Needed: the member that carries a bumper bar and a plastic end panel ahead of a delivery vehicle's frame rail. Datum: the vehicle's middle on the road, x forward, y outward, z up.

- Welded to the rail's outer side at y = 260; the rail spans z = 549 to 609 and ends at x = 780. An outrigger's underside lies at z = 584.
- Ends on the bumper bar's top: x = 988, y = 277, z = 183.
- A wheel liner begins at y = 305.
- The panel slopes down at 35 degrees from x = 845, z = 612. Its brackets lie against the member's outer side, with 4.2 mm tapping screws at x = 895, z = 489 and x = 988, z = 325.
- Winching puts 0.65 kN vertically and 50 N m about y on its lower end.
- Water must drain into the bar.
- Right and left sides, both vehicle ends: 800 a year.

One bent tube does what a welded bracket would need several cuts for. It runs straight along the rail for about 120 mm, drops parallel to the panel's slope, then stands upright on the bar. Two bends of 75 mm radius, 35 and 55 degrees, lie in one plane.

A round tube of 34 x 2 fits the 45 mm between rail and liner, and leaves 11 mm to the liner. At the rail's end the lever is 208 mm: 0.65 kN x 208 mm + 50 N m = 185 N m. With 1.52 cm³ that gives 122 MPa, about a third of what S355 yields at.

Both panel screws sit on the tube's centreline. Their 3.3 mm pilot holes go through both walls, so the same horn serves right and left without a mirrored version. The lower end stays open, and water runs out there into the bar.

CAD program (build123d, mm):

```python
"""Horn."""

import math
from functools import cache
from build123d import *

AXLE_X = 662
SKIN = 3
DECK_Z = 612
KNEE_X = 845
SLOPE = 35
PANEL_NOSE = 1080
PANEL_WALL = 3.2
SCOOP_X = 1046
SCOOP_TOP = 420
SCOOP_Z = 246
SILL_Z = 140
TUBE = 40
LOW_Z = SILL_Z + SKIN
LOW_TOP = LOW_Z + TUBE
HORN_D, HORN_WALL, HORN_X, HORN_Z, HORN_R, HORN_DEPTH = 34, 2, 988, 566, 75, 72
PILOT = 3.3
X, Y, Z = Vector(1, 0, 0), Vector(0, 1, 0), Vector(0, 0, 1)


def sin(a):
    return math.sin(math.radians(a))


def cos(a):
    return math.cos(math.radians(a))


def tan(a):
    return math.tan(math.radians(a))


def at(x, y, z, axis=Z, across=None):
    """A place whose z runs along axis."""
    axis = Vector(axis).normalized()
    return Plane((x, y, z), x_dir=across or (Y if abs(axis.X) > 0.9 else X - axis * axis.X), z_dir=axis).location


def line(points, close=False):
    """Straights through corners (x, y), rounded where a corner is (x, y, radius)."""
    spots, ends, edges = [Vector(*p[:2]) for p in points], [], []
    for k, p in enumerate(spots):
        if len(points[k]) == 2:
            ends.append((p, p))
            continue
        a, b, r = (spots[k - 1] - p).normalized(), (spots[(k + 1) % len(spots)] - p).normalized(), points[k][2]
        half = a.get_angle(b) / 2
        ends.append((p + a * r / tan(half), p + b * r / tan(half)))
        edges.append(Edge.make_three_point_arc(ends[-1][0], p + (a + b).normalized() * (r / sin(half) - r), ends[-1][1]))
    edges += [Edge.make_line(p[1], q[0]) for p, q in zip(ends, ends[1:] + ends[:1] * close) if (p[1] - q[0]).length > 1e-6]
    return Wire.combine(edges)[0]


def rod(d, z0, z1, place=Location()):
    return place * Solid.make_cylinder(d / 2, z1 - z0, Plane.XY.offset(z0))


def holes(places, d, depth, above=0):
    add([rod(d, -depth, above, place) for place in places], mode=Mode.SUBTRACT)


SLOPE_NORMAL, SLOPE_DOWN = Vector(sin(SLOPE), 0, cos(SLOPE)), Vector(cos(SLOPE), 0, -sin(SLOPE))
SCOOP_NORMAL = Vector(SCOOP_TOP - SCOOP_Z, 0, SCOOP_X - PANEL_NOSE).normalized()


def on_slope(run, y=0, wall=0):
    """A place on the end panel's slope; its x runs downhill."""
    return at(*(Vector(KNEE_X, y, DECK_Z) + SLOPE_DOWN * run - SLOPE_NORMAL * wall), SLOPE_NORMAL, SLOPE_DOWN)


def horn_z(x):
    return DECK_Z - (x - KNEE_X) * tan(SLOPE) - HORN_DEPTH / cos(SLOPE)


HORN_PATH = [(AXLE_X - TUBE / 2, HORN_Z), (KNEE_X + (horn_z(KNEE_X) - HORN_Z) / tan(SLOPE), HORN_Z, HORN_R), (HORN_X, horn_z(HORN_X), HORN_R), (HORN_X, LOW_TOP)]
LOW_BRACKET_Z = SCOOP_Z + (HORN_DEPTH - (SCOOP_X - HORN_X) * SCOOP_NORMAL.X) / -SCOOP_NORMAL.Z
BRACKET_SEATS = [on_slope(112, 0, PANEL_WALL), at(*(Vector(HORN_X, 0, LOW_BRACKET_Z) + SCOOP_NORMAL * (HORN_DEPTH - PANEL_WALL)), SCOOP_NORMAL, SCOOP_NORMAL.cross(-Y))]


@cache
def make_horn():
    """Welded along the side of a main rail; carries the bumper bar and the end panel.

    x and z are the vehicle's; y = 0 is the tube's middle, which stands 277 out from the vehicle's middle.
    """
    with BuildPart() as part:
        with BuildSketch(Plane.YZ.shift_origin((0, 0, HORN_Z)).offset(HORN_PATH[0][0])):
            Circle(HORN_D / 2)
            Circle(HORN_D / 2 - HORN_WALL, mode=Mode.SUBTRACT)
        sweep(path=Plane.XZ * line(HORN_PATH))
        holes([seat * at(0, HORN_D / 2, PANEL_WALL - HORN_DEPTH, Y) for seat in BRACKET_SEATS], PILOT, HORN_D)
    return part.part


result = make_horn()
```
